Inside a wafer prealigner, one part holds the control board and the fan upright behind the right cover. Datum: spindle axis at deck level, x right, y rear, z up, mm.

- Board, 120 x 104 mm, facing left, back at x 76.5. M3 holes, y/z: 75/26, 75/120, 20/26, -35/26, -35/73, -35/120.
- Fan, 30 x 30 x 10 mm, centred on y -62, z 24, from x 82.5, blowing right. M3 screws -74/12, -50/36. A 33 mm square duct follows, to x 96.
- Base, top face z 7: M3 threads, x/y, 90.5/-25, 90.5/55.
- Top plate, underside z 134: M4 screw from above, 90.5/-64.3.
- Fan lead: 10 mm grommet at y -57, z 52. Cable tie, M3, on the left at y -48, z 82.

Keep the sheet between x 80, where an 8 mm post stands at x/y 76/-68.3, and the cover at x 96.5. Board and fan weigh under 0.2 kg. 300 a year.

With so little weight to carry, a channel of 1.5 mm sheet is enough. It is laser-cut and bent from 5052-H32, which takes an inside radius of 1.5 mm, and then anodised.

The web stands at x 81, with the board on its left and the fan on its right over a 24 mm hole. Both flanges point right and end at x 96, 0.5 mm from the cover, so the foot screws can be reached once that cover is off.

The foot stops at y -42. The fan's duct reaches down to z 7.5 and the flange's top is at 8.5, so a full-length foot would run into it. A 2 mm relief separates the end of the bend from the web that runs on behind the fan. At the top, a 36 mm tab takes the single M4 screw.

An M3 thread in this sheet would have three turns, so clinched nuts and standoffs are used. The fan's two nuts sit on the web's left, reach x 79.5 and clear the post by 0.3 mm.

Three nuts lie near an edge, where the sheet can bulge as they are pressed in. For the fan's M3 nuts the makers ask for 4.8 mm from centre to edge. A 25 mm hole, or a web that ends 0.5 mm over the base, would leave 4.5 mm, 0.3 mm too little. So the hole is 24 mm, which leaves 5 mm and costs 8% of its area, and the web ends 0.2 mm over the base, which leaves 4.8 mm.

The M4 nut's centre is 5.5 mm from the tab's edge, 1.4 mm less than the 6.9 mm asked, and the cover leaves no room for a wider tab. This nut is therefore pressed in with the tab's edge held in a fixture, which keeps the sheet from bulging.

The model, in FreeCAD:

```python
"""Board carrier. A channel of sheet: the board on one face, the fan on the other

x = 0 on the web's left face (x 81 from the spindle), z = 0 on the base's top face (z 7 over the deck).
"""

import FreeCAD as App
import Part
from FreeCAD import Vector

BASE_Z = 7
TOP_Z = 140
TOP_T = 6
CEILING_Z = TOP_Z - TOP_T
ROOM_H = CEILING_Z - BASE_Z
VENT = (-60, 24)
CARRIER_X, CARRIER_T, CARRIER_HALF, CARRIER_FLANGE = 81, 1.5, 82, 15
CARRIER_TAB_Y, CARRIER_TAB_DROP, CARRIER_FOOT_Y, BEND_RELIEF = -46, 6, -42, (2, 4)  # the relief's width and height
CARRIER_TOP = (90.5, -64.3)  # its nut is pressed in with the tab's edge held in a fixture
CARRIER_FOOT = [(CARRIER_TOP[0], y) for y in (-25, 55)]
BOARD_Y = 20
BOARD_Z = 73
BOARD_HOLES = [(-55, -47), (-55, 47), (0, -47), (55, -47), (55, 0), (55, 47)]  # from its middle: forward, up
FAN = (-62, VENT[1])
FAN_PITCH = 24
FAN_WAY = 24  # leaves 5 from the fan's nuts to its rim; they need 4.8
FAN_SCREWS = [(FAN[0] + s * FAN_PITCH / 2, FAN[1] + s * FAN_PITCH / 2) for s in (-1, 1)]
CARRIER_TIE = (-48, 82)
GROMMET = (-57, 52)
GROMMET_HOLE = 10
CLEAR = {1.6: 1.8, 2: 2.4, 2.5: 2.9, 3: 3.4, 4: 4.5, 6: 6.6}
CLINCH_HOLE = {3: 4.2, 4: 5.4}
UP = Vector(0, 0, 1)
DOWN = Vector(0, 0, -1)
RIGHT = Vector(1, 0, 0)


def about(points, origin):
    return [(a - origin[0], b - origin[1]) for a, b in points]


def at_z(points, z):
    return [Vector(x, y, z) for x, y in points]


def at_x(points, x):
    return [Vector(x, y, z) for y, z in points]


def block(xs, ys, zs):
    """A box between limits."""
    return Part.makeBox(xs[1] - xs[0], ys[1] - ys[0], zs[1] - zs[0], Vector(xs[0], ys[0], zs[0]))


def bent(x, zs, r):
    """A block as long as the carrier, its two long edges at x rounded."""
    body = block((x, CARRIER_FLANGE), (-CARRIER_HALF, CARRIER_HALF), zs)
    edges = [e for e in body.Edges if abs(e.CenterOfMass.x - x) < 1e-6 and abs(e.CenterOfMass.y) < 1e-6]
    return body.makeFillet(r, edges)


def drill(shape, points, way, d, depth):
    return shape.cut([Part.makeCylinder(d / 2, depth, p, way) for p in points])


BOARD_SCREWS = [(BOARD_Y - forward, BOARD_Z + up) for forward, up in BOARD_HOLES]  # (y, z)

t, face = CARRIER_T, (0, BASE_Z)
sheet = bent(0, (0, ROOM_H), 2 * t).cut(bent(t, (t, ROOM_H - t), t))
sheet = sheet.cut(block((0, CARRIER_FLANGE), (CARRIER_TAB_Y, CARRIER_HALF), (ROOM_H - CARRIER_TAB_DROP, ROOM_H)))  # leaves a tab at the top
sheet = sheet.cut(block((0, CARRIER_FLANGE), (-CARRIER_HALF, CARRIER_FOOT_Y), (0, BEND_RELIEF[1])))  # the foot ends beside the fan
sheet = sheet.fuse(block((0, t), (-CARRIER_HALF, CARRIER_FOOT_Y - BEND_RELIEF[0]), (0.2, BEND_RELIEF[1])))  # the web runs on down behind the fan, past a bend relief, to 4.8 below the lower nut
sheet = sheet.removeSplitter()
sheet = drill(sheet, at_z(about(CARRIER_FOOT, (CARRIER_X, 0)), 0), UP, CLEAR[3], t)
sheet = drill(sheet, at_z(about([CARRIER_TOP], (CARRIER_X, 0)), ROOM_H), DOWN, CLINCH_HOLE[4], t)
sheet = drill(sheet, at_x(about([*BOARD_SCREWS, *FAN_SCREWS, CARRIER_TIE], face), 0), RIGHT, CLINCH_HOLE[3], t)
sheet = drill(sheet, at_x(about([GROMMET], face), 0), RIGHT, GROMMET_HOLE, t)
sheet = drill(sheet, at_x(about([FAN], face), 0), RIGHT, FAN_WAY, t)

result = sheet
Part.show(result)
```
